One end of a robot's elbow cord is looped round this part, which stands on the outside of a 1.52 mm aluminium plate. The cord is aramid, 0.8 mm thick, and pulls with up to 228 N along the plate. An M3 x 4 screw holds the part from the plate's inner side, through a 3.4 mm hole. When the elbow is bent far down, the cord's other run crosses directly above, with its underside 2.9 mm from the plate, and it must not touch. The loop must not slip off or be cut. Indoor use, 100 a year.

The crossing cord decides the height. At 2.5 mm the post stays 0.4 mm below it, and the screw, which projects 2.48 mm from the plate, ends just under the top. Tapping right through gives that screw about four full turns of thread.

In that height I turn a neck 5.5 mm across and 1.6 mm high, twice the cord's thickness, under a head 8 mm across. The head's 1.25 mm overhang keeps the loop on. The neck leaves 1.25 mm of wall round the thread. The pull acts close to the plate, so it tips the post very little.

Brass turns and taps easily at this size. The finished post is tumbled, so that no sharp edge reaches the aramid.

The part in FreeCAD (millimetres):

```python
"""Cord post. One end of the elbow cord is looped round its neck. Tapped M3."""

import FreeCAD as App
import Part
from FreeCAD import Vector

LEAD_IN = 0.3
CORD_POST_NECK = (5.5, 1.6)
CORD_POST_HEAD = (8, 2.5)


def stepped(bore, start, *steps):
    """Half section of a turned piece along Z: its bore, where it starts, then each step's diameter and end."""
    points, z = [Vector(bore / 2, 0, start)], start
    for d, end in steps:
        points += [Vector(d / 2, 0, z), Vector(d / 2, 0, end)]
        z = end
    points += [Vector(bore / 2, 0, z), points[0]]
    return Part.Face(Part.makePolygon(points))


def ends(shape):
    """The round edges of both end faces."""
    box = shape.BoundBox
    circles = [e for e in shape.Edges if isinstance(e.Curve, Part.Circle)]
    return [e for e in circles
            if min(abs(e.CenterOfMass.z - box.ZMin), abs(e.CenterOfMass.z - box.ZMax)) < 0.01]


def bush(bore, *steps, start=0, edge=LEAD_IN):
    part = stepped(bore, start, *steps).revolve(Vector(0, 0, 0), Vector(0, 0, 1), 360)
    return part.makeChamfer(edge, ends(part))


bore = 3

result = bush(bore, CORD_POST_NECK, CORD_POST_HEAD, edge=0.2)
Part.show(result)
```
